Front panel for an operator's console on a woodworking press, 12 a year. It closes an open box of 2 mm sheet, 220 mm high and 339 long over its end plates. Heights start at the box's underside, lengths at the inner side of the left end plate; the right one begins at 335.

What it carries:
- a touch screen with a body of 119 x 154 mm, centred at height 110, length 228, with M4 screws at the corners of a 134 x 169 rectangle;
- a 22 mm emergency stop at height 65, length 70;
- a 22 mm reset button at height 150, length 70.

The box has M4 nuts in its top and bottom, 22 mm behind the panel's front and 25 mm from each end plate. Fine wood dust settles everywhere, and technicians open the panel from outside.

A panel that laps over the box keeps dust out better than one set between its walls, and it can be screwed from above and below. So the sheet is folded back 35 mm along both long edges, outside the 220 mm walls. The flanges also stiffen it against a blow on the stop button. Its length of 339 mm covers both end plates. Exactly 220 mm apart inside, the flanges would have no play over the box. Paint on the four faces that meet takes about 0.3 mm, and the folds can be some tenths out, so the panel would jam. The flanges therefore stand 221 mm apart inside, which leaves 0.5 mm at each; the screws draw that in.

DC01 sheet, 2 mm thick, is laser-cut and folded twice. The laser makes all openings in the same run: 120 x 155 mm for the screen, which leaves 0.5 mm round its body, and two 22.3 mm holes for the buttons.

Two millimetres hold fewer than three turns of an M4 thread. The screen's four holes are therefore 5.4 mm, for clinch nuts, and its screws go in from the front. Four 4.5 mm holes in the flanges meet the box's own nuts.

CAD program (OpenSCAD, mm):

```openscad
// Console panel.

$fn = 96;

SHEET = 2;
SHEET_R = 2;
CONSOLE_H = 220;
CONSOLE_L = 335;
CONSOLE_LAP = 35;
CONSOLE_PLAY = 0.5;  // between each flange and the box, for paint and folding error
CONSOLE_SCREWS = [for (z = [25, CONSOLE_L - 25]) [22, z]];
SCREEN_AT = [110, 228];
SCREEN_CUT = [120, 155];
SCREEN_HOLES = [134, 169];
STOP_AT = [65, 70];
RESET_AT = [150, 70];
CLINCH_HOLE_M4 = 5.4;
CLEAR_M4 = 4.5;
eps = 0.01;

low = -CONSOLE_PLAY;  // inner sides of the flanges
high = CONSOLE_H + CONSOLE_PLAY;

// The corners of a rectangle a by b.
function grid(size, at = [0, 0]) =
    [for (i = [-1, 1], j = [-1, 1]) at + [i * size[0] / 2, j * size[1] / 2]];

// A rectangle with rounded corners, from its low corner.
module rounded(size, r) {
    translate([r, r])
        offset(r = r)
            square(size - [2 * r, 2 * r]);
}

// Section of the sheet, folded with inside radius SHEET_R.
module folded() {
    intersection() {
        difference() {
            translate([0, low - SHEET])
                rounded([2 * CONSOLE_LAP, high - low + 2 * SHEET], SHEET_R + SHEET);
            translate([SHEET, low])
                rounded([2 * CONSOLE_LAP, high - low], SHEET_R);
        }
        translate([0, low - SHEET])
            square([CONSOLE_LAP, high - low + 2 * SHEET]);
    }
}

// Openings in the front, drawn in Y and Z.
module front_cuts() {
    translate(SCREEN_AT - SCREEN_CUT / 2)
        rounded(SCREEN_CUT, 2);
    for (p = grid(SCREEN_HOLES, SCREEN_AT))
        translate(p) circle(d = CLINCH_HOLE_M4);
    for (p = [STOP_AT, RESET_AT])
        translate(p) circle(d = 22.3);
}

module panel() {
    difference() {
        translate([0, 0, -SHEET])
            linear_extrude(CONSOLE_L + 2 * SHEET)
                folded();

        translate([-eps, 0, 0])
            rotate([90, 0, 90])
                linear_extrude(SHEET + 2 * eps)
                    front_cuts();

        // Screw holes through both flanges.
        for (p = CONSOLE_SCREWS)
            translate([p[0], low - SHEET - eps, p[1]])
                rotate([-90, 0, 0])
                    cylinder(d = CLEAR_M4, h = high - low + 2 * SHEET + 2 * eps);
    }
}

panel();
```
